At the centre of a robot's wrist, a pair of equal bevel gears turns the drive through 90° into a reducer; this is the gear on the reducer's side. Its mate has 22 teeth of module 2.5 with an 8 mm face. Measured from the point where the two axes cross, the reducer's 12 mm input shaft ends at 24.2 mm and has its shoulder at 42.5 mm. It has a 4 mm key and an M5 thread in the end for an 18 mm washer. A shim ring, nominally 0.5 mm thick, lies against the shoulder and is changed to set the mesh. The gear goes in through a 60 mm bore and runs there in grease. It takes 19.8 N m at the peak, both ways, at up to 1,750 rpm. The need is 1,500 a year.

Equal gears at a right angle mean 22 teeth and a 45° pitch cone, 55 mm across at the heel. The tips would reach 58.5 mm, so I cut them back to a land of 56.9 mm. That leaves 1.5 mm all round in the 60 mm bore.

At the middle of the face the teeth carry 19,800 / 24.7 = 800 N. I use 16MnCr5, turned, with milled teeth, then case hardened. The flanks are not ground, so the shim has to find the best contact at assembly.

The back of the hub ends 42 mm from the crossing point, which leaves exactly the nominal shim. The hub is 26 mm across, with 5.2 mm of steel over the keyway. The key bears 19,800 / 6 = 3,300 N over about 15 mm of length, near 145 MPa. The front is dished, so the washer sits inside the ring of teeth; the screw head stands about 4 mm out of it.

The model, in CadQuery:

```python
"""Bend mitre gear."""

import math
import cadquery as cq

EDGE = 0.5
KEY = {12: (4, 1.8)}  # DIN 6885 by shaft: width, depth in the hub
BACKLASH = 0.02  # modules off the teeth of each gear and spline

MITRE_MODULE, LARGE_MITRE = 2.5, 22
MITRE_FACE = {LARGE_MITRE: 8}


def polar(r, angle):
    return r * math.cos(math.radians(angle)), r * math.sin(math.radians(angle))


def mitre_corner(count, height, toe=False):
    """Diameter and z of a point at that height, in modules, above the pitch cone at the heel or toe."""
    r, h = MITRE_MODULE * count / 2, height * MITRE_MODULE * math.sqrt(0.5)
    f = 1 - MITRE_FACE[count] / math.hypot(r, r) if toe else 1
    return 2 * f * (r + h), f * (r - h)


BEND_MITRE_END = 42
MITRE_BORE = 12
HUB = 26


def mitre_blank(count):
    """The cones of a mitre gear, its tips cut back to a land, with its hub behind them and its bore."""
    toe, (tip, z) = mitre_corner(count, 1, True), mitre_corner(count, 1)
    heel, floor = mitre_corner(count, -1.4), mitre_corner(count, -1.3, True)
    corners = [
        (toe[0] + 0.6, toe[1] + 0.3),
        (tip - 1.6, z - 0.7),
        (tip - 1.6, z + 0.8),
        heel,
        (HUB, heel[1]),
        (HUB, BEND_MITRE_END - EDGE),
        (HUB - 2 * EDGE, BEND_MITRE_END),
        (MITRE_BORE + 2 * EDGE, BEND_MITRE_END),
        (MITRE_BORE, BEND_MITRE_END - EDGE),
        (MITRE_BORE, floor[1] + EDGE),
        (MITRE_BORE + 2 * EDGE, floor[1]),
        floor,
        (toe[0] - 0.6, toe[1] + 0.3),
    ]
    return (
        cq.Workplane("XZ")
        .polyline([(d / 2, z) for d, z in corners])
        .close()
        .revolve(360, (0, 0), (0, 1))
    )


def half_tooth(module, count, r, thinner):
    """Half the angle that an involute tooth takes at the radius r."""
    pitch, pressure = module * count / 2, math.radians(20)
    here = math.acos(min(1, pitch * math.cos(pressure) / r))
    return math.degrees((math.pi * module / 2 - thinner) / (2 * pitch) + math.tan(pressure) - pressure - math.tan(here) + here)


def mitre_gap(count, size=1):
    """Flank, top, flank and root of the gap on +x, in the plane that touches the back cone there; size scales it about the apex."""
    r, right = MITRE_MODULE * count / 2, []
    for height in (-1.03, 0, 1.15):
        d, z = mitre_corner(count, height)
        angle = 180 / count - half_tooth(
            MITRE_MODULE,
            count * math.sqrt(2),
            r * math.sqrt(2) + height * MITRE_MODULE,
            BACKLASH * MITRE_MODULE,
        ) * math.sqrt(2)
        x, y = polar(d / 2, angle)
        right.append(cq.Vector(x, y, z) * (2 * r * size / (x + z)))
    left = [cq.Vector(p.x, -p.y, p.z) for p in right]
    d, z = mitre_corner(count, -1.18)
    return cq.Wire.assembleEdges([
        cq.Edge.makeThreePointArc(*right),
        cq.Edge.makeLine(right[2], left[2]),
        cq.Edge.makeThreePointArc(*left[::-1]),
        cq.Edge.makeThreePointArc(left[0], cq.Vector(d / 2, 0, z) * size, right[0]),
    ])


def mitre_gaps(count):
    gap = cq.Solid.makeLoft([mitre_gap(count, size) for size in (0.7, 1.03)], True)
    return cq.Workplane("XY").polarArray(0, 0, 360, count).eachpoint(lambda loc: gap.moved(loc))


def keyway(shaft, length):
    w, depth = KEY[shaft]
    return cq.Workplane("XY").box(shaft / 2 + depth, w, length, centered=(False, True, False))


count = LARGE_MITRE

result = (
    mitre_blank(count)
    .cut(mitre_gaps(count), clean=False)
    .cut(keyway(MITRE_BORE, BEND_MITRE_END))
)
```
